- Closes the battery bay at the stern of a hexacopter, opened by hand at every battery change.
- Datum: body centre in the arms' plane; x left, y aft, z up, mm.
- Stern face at y=146 at the height z=11, leaning 0.7° so that its foot, at z=-102, lies 1.4 further forward; its opening is 153 wide, from z=-98 to -28.7. A foam seal, 3 thick and 4 wide, is to be squeezed to 2.
- The battery, 4.1 kg, ends at y=157.7. A foam pad, 100 × 18 × 9, must press it forward from the door.
- An arm sleeve, 54 wide, leaves the stern above the opening and reaches down to z=-25.
- Two captive M4 thumb screws, with bushes of 6.2 barrel, enter bosses at x=±62, z=-16 that end at y=154.5.
- Hinge under the belly, z=-102, its line at y=145.6: M3 inserts with 4.2 shanks at x=±17, 9 aft of the hinge line.
- Rain, gloved hands; 400 a year.

Because the battery ends 11.7 mm aft of y=146, the door is a box that reaches 20 mm aft of that plane rather than a flat lid. That leaves 6.5 mm for the 9 mm pad, so closing the door presses the pack on its stops.

PA6-GF30 is moulded with a 1.8 mm wall, in a mould whose two halves part at the rim. The outline is 186 mm wide, from z=-102 to -3, with a notch that clears the arm sleeve.

Two posts inside meet the stern's bosses when the thumb screws are tight. They set the rim 2 mm off the stern, so the seal gets the same squeeze however hard someone turns the screws. The posts are bored for the screws' bushes.

A hollow grip, 178 × 17 mm, stands out 21 mm for a gloved hand. The two hinge holes are drilled in a jig, since they lie across the mould's opening direction.

The model, in CadQuery:

```python
"""Door."""

import math
import cadquery as cq

CLINCH = {3: (4.2, 6.3, 1.5), 4: (5.4, 7.9, 2)}  # thread: shank, body, height
WALL = 1.8
SEAL_GAP = 2
SEAM = 11
BELLY = -102
STERN = 146
STERN_LEAN = math.tan(math.radians(0.7))
DOOR_W, DOOR_TOP, DOOR_DEPTH, DOOR_NOTCH, DOOR_EDGE = 186, -3, 20, (28, -25.6), 2.5
GRIP_W, GRIP_H, GRIP_Z, GRIP_OUT = 178, 17, -43, 21
DOOR_SCREW_X, DOOR_SCREW_Z, DOOR_BOSS_D, DOOR_BOSS_OUT = 62, -16, 10, 8.5
THUMB_BUSH = (6.2, 10, 0.8)
HINGE_Y = 145.6
HINGE_KNUCKLE = 5
HINGE_SCREW = (17, 9)
HINGE_NUT_HOLE = CLINCH[3][0]  # flanged inserts are melted in from inside, so that the screws draw their flanges on to the wall
ASTERN = cq.Plane(origin=(0, STERN, 0), xDir=(-1, 0, 0), normal=(0, 1, 0))  # z runs aft, y is up


def both(half):
    """The corners of a symmetric outline from those at +x."""
    return [*half, *((-x, *rest) for x, *rest in half[::-1])]


def outline(corners, inset, z):
    """A wire at height z through corners (x, y, radius), given anticlockwise, with its edges moved in by inset."""
    points, turns = [cq.Vector(x, y, 0) for x, y, _ in corners], []
    for k, point in enumerate(points):
        into = (point - points[k - 1]).normalized()
        out = (points[(k + 1) % len(points)] - point).normalized()
        turn = math.atan2(into.cross(out).z, into.dot(out))
        corner = point + (cq.Vector(-into.y, into.x, 0) - into * math.tan(turn / 2)) * inset
        radius = corners[k][2] - inset * math.copysign(1, turn)
        reach = radius * math.tan(abs(turn) / 2)
        turns.append((corner - into * reach, corner + out * reach))
    wire = cq.Workplane("XY", origin=(0, 0, z)).moveTo(turns[-1][1].x, turns[-1][1].y)
    for start, end in turns:
        wire = wire.lineTo(start.x, start.y).tangentArcPoint((end.x, end.y), relative=False)
    return wire.close().val()


def oblong(width, height, radius, y=0):
    return both([(width / 2, y - height / 2, radius), (width / 2, y + height / 2, radius)])


DOOR_SCREWS = [(side * DOOR_SCREW_X, DOOR_SCREW_Z) for side in (-1, 1)]
DOOR_DRAFT = 0.3
STERN_FACE = cq.Plane(origin=(0, 0, -SEAM * STERN_LEAN), xDir=(1, 0, 0), normal=(0, -STERN_LEAN, 1))  # as the door sees it
HINGE = cq.Location((0, HINGE_Y, BELLY))
FLAP = (
    HINGE
    * cq.Location((0, 0, -HINGE_KNUCKLE / 2), (1, 0, 0), math.degrees(DOOR_DRAFT / (DOOR_DEPTH - DOOR_EDGE)))
    * cq.Location((0, 0, HINGE_KNUCKLE / 2))
)
FLAP_HOLES = [
    cq.Location(ASTERN).inverse * FLAP * cq.Location((side * HINGE_SCREW[0], HINGE_SCREW[1], 0)) for side in (-1, 1)
]  # as the door sees them
DOOR_PLAN = both([(DOOR_W / 2, BELLY, 6), (DOOR_W / 2, DOOR_TOP, 8), (DOOR_NOTCH[0] + 1, DOOR_TOP, 5),
                  (DOOR_NOTCH[0], DOOR_NOTCH[1] + 9, 4), (DOOR_NOTCH[0] - 9, DOOR_NOTCH[1], 4)])


def door_body(inset):
    """The door lies with its outside up, over the stern at z = 0; y is the aircraft's height."""
    grip, top = oblong(GRIP_W, GRIP_H, 5, GRIP_Z), DOOR_DEPTH + GRIP_OUT
    panel = cq.Solid.makeLoft([
        outline(DOOR_PLAN, inset, 0),
        outline(DOOR_PLAN, inset + DOOR_DRAFT, DOOR_DEPTH - DOOR_EDGE - 0.4 * inset),
        outline(DOOR_PLAN, 0.4 * inset + DOOR_EDGE, DOOR_DEPTH - inset),
    ], True)
    handle = cq.Solid.makeLoft([
        outline(grip, inset, DOOR_DEPTH - 4),
        outline(grip, inset + 0.5, top - 1.5 - 0.4 * inset),
        outline(grip, 0.4 * inset + 2, top - inset),
    ], True)
    return cq.Workplane(obj=panel).union(cq.Workplane(obj=handle))


def moulded_door():
    reach = DOOR_DEPTH - DOOR_BOSS_OUT
    above_seal = cq.Workplane(STERN_FACE).workplane(offset=SEAL_GAP).rect(400, 400).extrude(100)
    door = door_body(0).cut(door_body(WALL)).intersect(above_seal)
    # posts that bear on the hull's bosses and set the seal's squeeze
    post = cq.Solid.makeCone(DOOR_BOSS_D / 2 - 0.2, DOOR_BOSS_D / 2, reach - WALL / 2)
    screws = cq.Workplane("XY", origin=(0, 0, DOOR_BOSS_OUT)).pushPoints(DOOR_SCREWS)
    posts = screws.eachpoint(lambda place: post.moved(place), True)
    return door.union(posts).cut(screws.circle(THUMB_BUSH[0] / 2).extrude(reach))


door = moulded_door()
for place in FLAP_HOLES:
    door = door.cut(cq.Workplane(cq.Plane(place)).circle(HINGE_NUT_HOLE / 2).extrude(1.5 * WALL, both=True))

result = door
```
